A belt round two equal wheels carries one side of a pool robot over tile and liner. Distances z run outwards from the side plate's face.
1. The wheels measure 160 mm over a smooth tread from z 1.5 to 22. Their axles are fixed, 302 mm apart and 87 mm above the floor.
2. From z 22 to 35.5 each wheel has 41 lugs, about 3.2 mm thick at the tread's diameter and 3.8 mm at the foot. The floor between them lies at radius 71.5 mm.
3. A disc of radius 79.5 mm closes the wheel at z 35.5.
4. There is no tensioner, and the owner fits the belt by hand.
5. Peak torque at the driven wheel is 6 N m.
6. It lives in chlorinated or salt water and sun.
7. 40,000 a year, the same piece for left and right.

With fixed axles and no tensioner, the belt has to supply its own tension. EPDM does that and stands pool water and sun. It is pressed as an endless loop.

The inner face is moulded 1,092 mm long and goes round 1,107 mm of wheels and straights, a stretch of 1.4 %. At about 9 MPa stiffness, the 33.7 x 4 mm band then pulls with 17 N in each run.

Between tread and floor there are 7 mm: the 4 mm band and 3 mm ribs. Each of the 90 ribs backs a tooth 5.5 mm high. The teeth fill only the outer 12.9 mm, so the wheel's step stops the belt moving inwards and the disc stops it moving outwards, each with 0.3 mm play.

Peak torque is 6 N m / 80 mm = 75 N. If all of it goes to the other wheel, the slack run loses its tension and only the teeth's height prevents a jump. That is to be tested.

The model, in CadQuery:

```python
"""Track."""

import math
import cadquery as cq

WHEELBASE = 302
AXLE_Z = 87
REAR_AXLE = (WHEELBASE, AXLE_Z)
TRACK_IN, TRACK_STEP, TRACK_OUT = 1.5, 22, 35.5
BAND, RIB, TOOTH, TRACK_RIBS, TRACK_BOW = 4, 3, 5.5, 90, 4
RIM = AXLE_Z - BAND - RIB
STRETCH, TRACK_SWEEP = 2.5, 120  # as moulded it lies so far inside the rims, and sweeps out at this radius to its lower run, which lies on them


def polar(r, angle, centre=(0, 0)):
    return centre[0] + r * math.cos(math.radians(angle)), centre[1] + r * math.sin(math.radians(angle))


def tan(angle):
    return math.tan(math.radians(angle))


def prism(points, z0, z1):
    """A flat outline raised from z0 to z1."""
    return cq.Workplane("XY", origin=(0, 0, z0)).polyline(points).close().extrude(z1 - z0)


def track_path(offset):
    """The loop at an offset from the belt's inner face, from the middle of its lower run; the top run bows up. Both ends are alike, so one belt serves either side."""
    bow, reach, middle = WHEELBASE**2 / (8 * TRACK_BOW), TRACK_SWEEP - RIM + STRETCH, WHEELBASE / 2
    top, turn = math.degrees(math.acos(middle / (bow - RIM + STRETCH))), math.degrees(math.acos((TRACK_SWEEP - RIM) / reach))
    rear = [polar(TRACK_SWEEP + offset, 270 + k * turn / 2, polar(reach, 90 + turn, REAR_AXLE)) for k in range(3)] + [polar(RIM - STRETCH + offset, a, REAR_AXLE) for a in (0, top)]
    points = [*rear, (middle, AXLE_Z - middle * tan(top) + bow + offset), *((WHEELBASE - y, z) for y, z in rear[::-1])]
    path = cq.Workplane("XY").moveTo(middle, rear[0][1]).lineTo(*points[0])
    for k in range(1, 11, 2):
        path = path.threePointArc(points[k], points[k + 1])
    return path.close()


def track_stations():
    """The place of each rib on the belt's middle line, with Y pointing inwards."""
    path = track_path(BAND / 2).val()
    stations = []
    for k in range(TRACK_RIBS):
        u = (k + 0.5) / TRACK_RIBS
        spot, tangent = path.positionAt(u), path.tangentAt(u)
        stations.append(cq.Location((spot.x, spot.y, 0), (0, 0, math.degrees(math.atan2(tangent.y, tangent.x)))))
    return stations


top = -BAND / 2 - RIB
tread_side = (
    cq.Workplane("YZ")
    .polyline([(0, TRACK_IN), (-2.5, TRACK_IN), (top, TRACK_IN + 1.2), (top, TRACK_OUT - 1.5), (-2.5, TRACK_OUT - 0.3), (0, TRACK_OUT - 0.3)])
    .close()
    .extrude(5, both=True)
)
tread = prism([(-4.6, -1), (-3.6, top), (3.6, top), (4.6, -1)], TRACK_IN, TRACK_OUT - 0.3).intersect(tread_side)
tooth = prism([(-3.1, 1), (3.1, 1), (2.3, BAND / 2 + TOOTH), (-2.3, BAND / 2 + TOOTH)], TRACK_STEP + 0.3, TRACK_OUT - 0.3)

width = TRACK_OUT - 0.3 - TRACK_IN
belt = track_path(BAND).extrude(width).cut(track_path(0).extrude(width)).translate((0, 0, TRACK_IN))
ribs = [shape.solids().val().moved(station) for station in track_stations() for shape in (tread, tooth)]

result = cq.Workplane(obj=belt.solids().val().fuse(*ribs).clean())
```
